- Needed: 6,000 a year, one under the power receptacle of each servo motor, sealing it to IP67.
- Receptacle: flange 35 mm square, 26 mm tail through the middle, M3 screws 27 mm apart in a square.
- Seat: a flat, painted metal face 37 mm square with a 27.6 mm hole.
- Round each screw a bare land, 5.4 mm across and 0.8 mm high, stands up from the seat. The flange must come down on all four lands, because they earth it.
- Oil, coolant and warmth from the motor.

The lands settle the thickness. A 1 mm sheet is squeezed to 0.8 mm when the flange meets them, which is 20%, enough to seal without crushing however hard the screws are turned. NBR is chosen for the oil, and the flat outline is cut with a steel-rule die.

Each screw hole is 5.5 mm, so the land passes through and no rubber gets between the earthing faces. The middle opening is 27 mm, so the rubber reaches the edge of the hole in the seat.

That leaves 2.8 mm of rubber between the opening and each land, and 4 mm at the middle of each side of the flange. The outside is 36.5 mm square: it shows 0.75 mm all round the flange, so a misplaced gasket is seen, and still lies on the flat of the seat.

The model, in FreeCAD:

```python
"""Power gasket."""

import FreeCAD as App
import Part
from FreeCAD import Vector

GASKET_T = 1
LAND_D = 5.4  # the seat's bare lands round the screws pass through the gasket: they limit the squeeze, and earth the receptacle
POWER = dict(flange=35, holes=27, tail=26)


def square(side):
    return [(x * side / 2, y * side / 2) for x, y in ((1, 1), (-1, 1), (-1, -1), (1, -1))]


shell = POWER
side = POWER["flange"] + 1.5
hole = LAND_D + 0.1

gasket = Part.makeBox(side, side, GASKET_T, Vector(-side / 2, -side / 2, 0))
corners = [e for e in gasket.Edges if e.BoundBox.ZLength > GASKET_T / 2]
gasket = gasket.makeFillet(4, corners)

cutters = [Part.makeCylinder(shell["tail"] / 2 + 0.5, GASKET_T + 2, Vector(0, 0, -1))]
for x, y in square(shell["holes"]):
    cutters.append(Part.makeCylinder(hole / 2, GASKET_T + 2, Vector(x, y, -1)))
gasket = gasket.cut(cutters)

result = gasket
Part.show(result)
```
